- Connects a flat claw, lying level, to the upright plate of a boat's gathering arm.
- Datum: lower edge of the arm plate, on the face where this piece sits, 13 mm from the arm's tip.
- Arm plate: 3 mm thick and 25 mm high here, with two 3.2 mm holes at ±7 mm along the arm, 8 mm up.
- Claw: 3 mm thick, its underside 29 mm up. Its two 3.2 mm holes are at ±7 mm along the arm and 4.5 mm out from the arm's face.
- Screws on both faces: 2.9 mm tapping, 9.5 mm long.
- Worst load: 1.3 N sideways at the claw's hook, 62 mm further out along the arm.
- Every gram at this place loads the arm's servo. It dips into water.
- Two a year.

Two plates at right angles need a corner piece with screws from two sides, and it must be light. I make a block 26 x 29 x 9 mm and hollow it from the arm's side, leaving a 1.2 mm back and walls of 1.4 mm.

Material stays only where screws go: two round bosses of 6.2 mm for the arm, and two solid corners, 9 mm deep from the top, for the claw. The sideways load turns the block with 1.3 x 62 = 81 N mm. Spread over screws 14 mm apart, that is about 6 N each.

The pilots are 2.5 mm and 7.5 mm deep; a 9.5 mm screw through a 3 mm plate reaches 6.5 mm. PETG takes the thread and stands water. The block prints on its closed back with the hollow upward, so it needs no support. It is symmetrical, and one shape serves both arms.

The hollow must drain. The arm's plate ends 4 mm below the block's top, so water runs in there at every dip, and a closed lower wall would keep about 3 g of it in a block that weighs about 4 g. So I give the lower wall two notches, each from 6 to 11 mm to one side of the middle and cut from the open side down to the back. They drain it whichever way the arm tilts, and still print without support.

The model, in FreeCAD:

```python
"""Claw block. z from its closed back to the open side that lies on the arm, y up."""

import FreeCAD as App
import Part
from FreeCAD import Vector

BIG_TAP_PILOT = 2.5
BLOCK_L, BLOCK_T, BLOCK_H = 26, 9, 29
BLOCK_SCREW_X, BLOCK_SCREW_Z = 7, 8
Y, Z = Vector(0, 1, 0), Vector(0, 0, 1)
SIDES = (1, -1)

block = Part.makeBox(BLOCK_L, BLOCK_H, BLOCK_T, Vector(-BLOCK_L / 2, 0, 0))
block = block.makeFillet(1.5, [e for e in block.Edges
                               if abs(e.CenterOfMass.y) < 0.01 and abs(e.CenterOfMass.z - BLOCK_T / 2) < 0.01])

# hollow between the screws
hollow = Part.makeBox(BLOCK_L - 2.8, BLOCK_H - 2.8, BLOCK_T, Vector(-BLOCK_L / 2 + 1.4, 1.4, 1.2))
# notches through the lower wall let water out
hollow = hollow.multiFuse([Part.makeBox(5, 4, BLOCK_T, Vector(s * 8.5 - 2.5, -2, 1.2)) for s in SIDES])
for s in SIDES:
    hollow = hollow.cut(Part.makeCylinder(3.1, BLOCK_T, Vector(s * BLOCK_SCREW_X, BLOCK_SCREW_Z, 1.2)))
    hollow = hollow.cut(Part.makeBox(10.2, 18, BLOCK_T, Vector(s * (BLOCK_SCREW_X + 2) - 5.1, BLOCK_H - 9, 1.2)))
block = block.cut(hollow.removeSplitter())

for s in SIDES:
    block = block.cut(Part.makeCylinder(BIG_TAP_PILOT / 2, 7.5, Vector(s * BLOCK_SCREW_X, BLOCK_SCREW_Z, BLOCK_T), -Z))
    block = block.cut(Part.makeCylinder(BIG_TAP_PILOT / 2, 7.5, Vector(s * BLOCK_SCREW_X, BLOCK_H, BLOCK_T / 2), -Y))

result = block.removeSplitter()
Part.show(result)
```
